Half of a toy robot's hollow forearm, split lengthwise. A child bends the elbow and turns the hand, and both must stay as set. Datum: seam plane z = 0, origin on the elbow's axis, which runs along z; x toward the hand.

- Elbow: the upper arm ends in a tongue 4 mm thick, centred on z = 0, with a 4.2 mm bore and a seat for a 4 x 1.5 O-ring. The tongue's end is round, 9.2 mm across; the upper arm's body stops 6 mm from the axis and is 8.8 mm across there. Swing about 100 degrees each way.
- The other half has a 4.1 mm hole on the elbow's axis, from z = -2.1 to -5.4, and brings a 2.3 x 8 tapping screw at x = 24, its head seated at z = -1.5.
- Hand: a 4 mm neck with a 4 x 1.5 O-ring, a 7.8 mm flange behind it from x = 33.4 to 34.9, and a base 17 mm across from x = 37.4. It turns all round.
- 200,000 a year. No slides in the tool.

A round shell split along its axis can draw straight off its core, so no slide is needed, as long as the faces across it lean the right way. The floor of the hand's recess runs from x = 37.2 at the bore to 37.3 at the rim, and the shell's end face from x = 5.55 under the cheek to 5.6 at the seam. Leaning the other way, the floor would catch on the core by 0.1 mm and the end face by 0.05 mm. The other half's designer is asked for the same two faces, so that that half draws too and the two meet flush at the seam. ABS gives the finish and holds the screw.

At the elbow a cheek lies on each side of the tongue, 0.1 mm away. This half carries the pin: 4 mm thick, it passes through tongue and ring and ends in the other half's hole, so it is held at both ends. The ring is squeezed between pin and tongue, and that friction holds the pose.

The forearm widens from the elbow to 24.6 mm near the hand. There a 2.2 mm wall closes round the hand's neck, with the flange trapped behind it. Its bore is 6.4 mm, so the ring has 1.2 mm of room for a 1.5 mm cord, a squeeze of a fifth. In front of the wall a recess 2.2 mm deep takes the hand's base.

The screw boss at x = 24 has a 1.8 mm pilot, 9 mm deep, for the 6.5 mm of screw that arrive. A shallow panel line decorates the outside.

CAD program (OpenSCAD, mm):

```openscad
// Forearm outer.

$fn = 96;

WALL = 1.5;
DRAFT = 1;
LONG_DRAFT = 0.6;  // tall bosses and deep cores
PLAY = 0.2;  // across a running pin, and between neighbours on a shaft
LEAD = 0.3;  // lead-in chamfers
STRAIGHT = 2.9;  // the length of a pin or socket that grips, and has no draft
SLOPE = tan(LONG_DRAFT);
PILOT_D = 1.8;
WELL_D = 5;
RING_ROOM = 1.2;
SMALL_RING_D = 4;
ELBOW_R = 5.2;
ELBOW_HALF = 5.4;
TONGUE_T = 4;
FOREARM = [[5.6, 4.3], [8, 5.9], [14, 8.2], [23, 10.6], [34.5, 12.3]];
FOREARM_L = 39.5;
CUFF_R = 9;
CUFF_DEPTH = 2.2;
FOREARM_SCREW_X = 24;
FOREARM_PANEL = [[13, 2.8, 1.4], [13, -2.8, 1.4], [31, -6.6, 1.4], [31, 6.6, 1.4]];  // x, y, radius
CUFF_WALL = 2.2;
GROOVE = 0.4;

CHEEK_DRAFT = 2;
CHEEK_ROUND = 1.2;
STEPS = 14;  // facets between two points of a curve
EPS = 0.01;

CUFF_X = FOREARM_L - CUFF_DEPTH;
FOREARM_SCREW = [FOREARM_SCREW_X, 0];
ELBOW_FORK = (TONGUE_T + PLAY) / 2;


function reverse(v) = [for (i = [len(v) - 1 : -1 : 0]) v[i]];
function reach(v) = abs(v[0]) + abs(v[1]);

// The length of the chords up to point i.
function knot(p, i) = i == 0 ? 0 : knot(p, i - 1) + norm(p[i] - p[i - 1]);

function divided(p, t, i, j) =
    i == j ? p[i] : (divided(p, t, i + 1, j) - divided(p, t, i, j - 1)) / (t[j] - t[i]);

// The slope at the first point of the polynomial through the first three or four.
function end_slope(p, t) =
    divided(p, t, 0, 1) + divided(p, t, 0, 2) * (t[0] - t[1])
    + (len(p) > 3 ? divided(p, t, 0, 3) * (t[0] - t[1]) * (t[0] - t[2]) : [0, 0]);

// The slopes m, relaxed until the curvature is continuous at the inner points.
function settle(p, t, m, rounds = 40) =
    rounds == 0 ? m :
    let (n = len(p) - 1)
    settle(p, t, [
        m[0],
        for (i = [1 : n - 1])
            let (g = t[i] - t[i - 1], h = t[i + 1] - t[i])
            (3 * (h / g * (p[i] - p[i - 1]) + g / h * (p[i + 1] - p[i]))
                - h * m[i - 1] - g * m[i + 1]) / (2 * (g + h)),
        m[n]
    ], rounds - 1);

// A cubic spline through the points p, without its last point; ways are its directions at the ends.
function curve(p, ways = []) =
    let (
        n = len(p) - 1,
        t = [for (i = [0 : n]) knot(p, i)],
        a = end_slope(p, t),
        b = end_slope(reverse(p), reverse(t)),
        first = len(ways) > 0 ? ways[0] * reach(a) / reach(ways[0]) : a,
        last = len(ways) > 0 ? ways[1] * reach(b) / reach(ways[1]) : b,
        m = settle(p, t, [first, for (i = [1 : n - 1]) [0, 0], last])
    )
    [for (i = [0 : n - 1], k = [0 : STEPS - 1])
        let (s = k / STEPS, u = 1 - s, h = t[i + 1] - t[i])
        p[i] * (1 + 2 * s) * u * u + m[i] * h * s * u * u
        + p[i + 1] * s * s * (3 - 2 * s) - m[i + 1] * h * s * s * u];


// A pin with a lead-in at its end, pointing down; it is straight over its last few millimetres, and drafted from there to its root.
module peg(d, root, end) {
    wide = d / 2 + (root - end - STRAIGHT) * SLOPE;
    rotate_extrude()
        polygon([
            [0, root + EPS], [wide, root + EPS], [wide, root], [d / 2, end + STRAIGHT],
            [d / 2, end + LEAD], [d / 2 - LEAD, end], [0, end]
        ]);
}

// A hole with a lead-in at its mouth, going up; it is straight for a few millimetres, and drafted from there to its end.
module bore(d, mouth, end) {
    rotate_extrude()
        polygon([
            [0, mouth - EPS], [d / 2 + LEAD, mouth - EPS], [d / 2 + LEAD, mouth],
            [d / 2, mouth + LEAD], [d / 2, mouth + STRAIGHT],
            [d / 2 - (end - mouth - STRAIGHT) * SLOPE, end], [0, end]
        ]);
}

// An outline (x, radius) revolved about the X axis; 180 degrees give the half above Z = 0.
module lathed(points, arc = 360) {
    rotate([90, 0, 90])
        rotate_extrude(angle = arc)
            polygon([for (p = points) [p[1], p[0]]]);
}

// The upper half of the forearm; with an inset, a whole core for its inside.
module forearm_body(inset = 0) {
    x0 = FOREARM[0][0];
    r0 = FOREARM[0][1];
    x1 = FOREARM[len(FOREARM) - 1][0];
    r1 = FOREARM[len(FOREARM) - 1][1];
    // the end wall is thinnest at the seam, so that both its faces draw off the core
    seam = inset > 0 ? x0 + inset - 0.1 : x0;
    edge = inset > 0 ? x0 + inset : x0 - 0.1;
    bell = [
        [edge, r0 - inset * 0.6],
        for (i = [1 : len(FOREARM) - 2]) [FOREARM[i][0] + inset * 0.4, FOREARM[i][1] - inset * 1.05],
        [x1, r1 - inset]
    ];
    if (inset > 0) {
        end = CUFF_X - CUFF_WALL * inset / WALL;
        lathed([
            [seam, 0], each curve(bell), [x1, r1 - inset],
            [end - 0.2, r1 - inset - 0.2], [end, 0]
        ]);
    } else {
        lip = curve([[x1, r1], [FOREARM_L - 1.3, r1 - 0.8], [FOREARM_L, CUFF_R]], [[1, 0.05], [0.15, -1]]);
        difference() {
            lathed([
                [edge, 0], each curve(bell), each lip,
                [FOREARM_L, CUFF_R], [FOREARM_L + 0.15, 0]
            ], 180);
            // the shallow dish in the end wall; broad facets keep its cone distinct from a flat
            lathed([[seam, 0], [2 * edge - seam, 2 * r0], [2 * edge - seam, 0]], $fn = 24);
        }
    }
}

// The hand's seat in the cuff, and the bore for the ring on its neck. The seat's floor leans so that it draws off the core.
module cuff_room() {
    neck = SMALL_RING_D / 2 + RING_ROOM;
    lathed([
        [CUFF_X - CUFF_WALL - 1, 0], [CUFF_X - CUFF_WALL - 1, neck], [CUFF_X - 0.1, neck],
        [CUFF_X, CUFF_R - 0.3], [FOREARM_L + 1, CUFF_R - 0.3], [FOREARM_L + 1, 0]
    ]);
}

// One drafted end of the cheek, with a rounded top edge.
module cheek_lobe(r) {
    z = ELBOW_HALF - CHEEK_ROUND;
    c = r - (z - ELBOW_FORK) * tan(CHEEK_DRAFT) - CHEEK_ROUND / cos(CHEEK_DRAFT);
    rotate_extrude()
        polygon([
            [0, ELBOW_FORK], [r, ELBOW_FORK],
            for (a = [CHEEK_DRAFT : 4 : 90]) [c + CHEEK_ROUND * cos(a), z + CHEEK_ROUND * sin(a)],
            [0, ELBOW_HALF]
        ]);
}

module cheek() {
    hull() {
        cheek_lobe(ELBOW_R);
        translate([8, 0, 0]) cheek_lobe(2.4);
    }
}

module forearm_shell() {
    difference() {
        union() {
            forearm_body();
            cheek();
        }
        forearm_body(WALL);
        cuff_room();
    }
    intersection() {
        translate(FOREARM_SCREW)
            cylinder(h = 12, r1 = (WELL_D + 2.4) / 2, r2 = (WELL_D + 2.4) / 2 + 12 * tan(DRAFT));
        forearm_body(WALL / 2);
    }
}

module panel(inset) {
    hull()
        for (lobe = FOREARM_PANEL)
            translate([lobe[0], lobe[1]]) circle(lobe[2] - inset);
}

module panel_line() {
    difference() {
        translate([0, 0, 3])
            linear_extrude(11)
                difference() {
                    panel(-GROOVE / 2);
                    panel(GROOVE / 2);
                }
        forearm_body(0.3);
    }
}

difference() {
    union() {
        forearm_shell();
        peg(SMALL_RING_D, ELBOW_FORK, -ELBOW_HALF + 1);
    }
    translate(FOREARM_SCREW) bore(PILOT_D, 0, 9);
    panel_line();
}
```
